This part of a battery-switch key carries the hand's torque, up to 3 N m without lasting set, through an 8.2 mm keyhole to a 3 x 14 mm slotted pin that crosses it 12 mm below the switch neck's rim; the bore is clear for 6 mm past the pin's axis, and the key sinks 3 mm when on. A 32 mm long rubber cap grips it with a 7.1 mm hole, 5.5 to 8.5 mm above the rim, and must slide back to bare the pin's place, while a 25 mm split ring, 1.6 x 2.04 mm, pulls at the hand's end with 50 N. For 20,000 a year in salt spray, the 40 mm wide grip needs 27 mm of air above the rim when on and at most 40 N at its middle for 1.5 N m, all within 80 mm of the keyhole's axis.

An 8 mm bright bar runs in the keyhole with 0.2 mm of play and needs no turning. Cold-drawn S355 yields at 520 MPa; 3 N m puts about 52 MPa of shear on the section at the pin's hole.

One 70° bend makes the crank. The handle is 70 mm from the corner, so the middle of the grip has a 47 mm lever and needs 32 N. The tilt lifts the grip clear of the switch. A 12 mm centre-line radius leaves one bar diameter inside, and the 0.25 mm dent there is the deepest tool mark allowed.

The 47 mm stem leaves room to push the cap back. Its 0.8 mm chamfer brings the tip down to 6.4 mm, which enters the cap's 7.1 mm hole. The pin's 3 mm hole is 4.5 mm from the tip, countersunk to 4 mm to lead the pin in and spare the rubber. The ring's hole is 4 mm, for both turns and their curve. Zinc plating follows all cutting.

The part in FreeCAD (millimetres):

```python
"""Key rod.

The origin is the corner of the two legs' centre lines. +X runs down the stem
into the switch; the neck's rim is at X = 30.5, 12 mm above the pin's axis.
"""

import FreeCAD as App
import Part
from FreeCAD import Vector
from math import cos, radians, sin, tan

ROD_D = 8  # turns in the switch's 8.2 keyhole
HANDLE = 70
STEM = 47  # ends inside the cap
BEND = 70
BEND_R = 12
CHAMFER = 0.8
RING_HOLE_D = 4  # takes both turns of the key ring and their curve, with play
RING_HOLE_AT = 3.5  # from the handle's end
RING_SINK_D = 5.2  # both mouths of each cross hole are countersunk
PIN_SINK_D = 4  # leads the pin in, and lets the cap's seal pass
DENT_R = 6  # the bending tool's bruise inside the bend: it has no job, and nothing cuts it
DENT_DEPTH = 0.25  # the most that is allowed; a smooth former leaves none
PIN_D = 3  # as fitted; it is 3.3 to 3.5 across before it is driven into its hole
PIN_AT = 4.5  # from the stem's tip


def polar(distance, angle):
    return distance * cos(radians(angle)), distance * sin(radians(angle))


HANDLE_END = polar(HANDLE, BEND - 180)
RING_HOLE = polar(HANDLE - RING_HOLE_AT, BEND - 180)
PIN_HOLE = (STEM - PIN_AT, 0)
CROSS_HOLES = [(RING_HOLE, RING_HOLE_D, RING_SINK_D), (PIN_HOLE, PIN_D, PIN_SINK_D)]
MOUTHS = [Vector(0, 0, 1), Vector(0, 0, -1)]
BEND_INSIDE = BEND_R / cos(radians(BEND / 2)) - BEND_R + ROD_D / 2
DENT = polar(BEND_INSIDE - DENT_DEPTH + DENT_R, (BEND - 180) / 2)
BEND_LENGTH = BEND_R * tan(radians(BEND / 2))  # from the corner to each end of the bend

bend_start = Vector(BEND_LENGTH, 0, 0)
bend_end = Vector(*polar(BEND_LENGTH, BEND - 180), 0)

stem = Part.makeCylinder(ROD_D / 2, STEM - BEND_LENGTH, bend_start, Vector(1, 0, 0))
section = Part.Face(Part.Wire(Part.makeCircle(ROD_D / 2, bend_start, Vector(1, 0, 0))))
bend = section.revolve(Vector(BEND_LENGTH, -BEND_R, 0), Vector(0, 0, 1), BEND)
handle = Part.makeCylinder(
    ROD_D / 2, HANDLE - BEND_LENGTH, bend_end, Vector(*HANDLE_END, 0)
)
rod = stem.multiFuse([bend, handle]).removeSplitter()

ends = [face for face in rod.Faces if isinstance(face.Surface, Part.Plane)]
rod = rod.makeChamfer(CHAMFER, [edge for face in ends for edge in face.Edges])

for (x, y), d, sink in CROSS_HOLES:
    rod = rod.cut(Part.makeCylinder(d / 2, 2 * ROD_D, Vector(x, y, -ROD_D)))
    for outward in MOUTHS:
        # 90 degree countersink, sink across at the rod's crest
        tip = Vector(x, y, 0) + outward * (ROD_D / 2 - sink / 2)
        rod = rod.cut(Part.makeCone(0, ROD_D / 2, ROD_D / 2, tip, outward))

dent = Part.makeCylinder(DENT_R, ROD_D, Vector(*DENT, -ROD_D / 2))

result = rod.cut(dent)
Part.show(result)
```
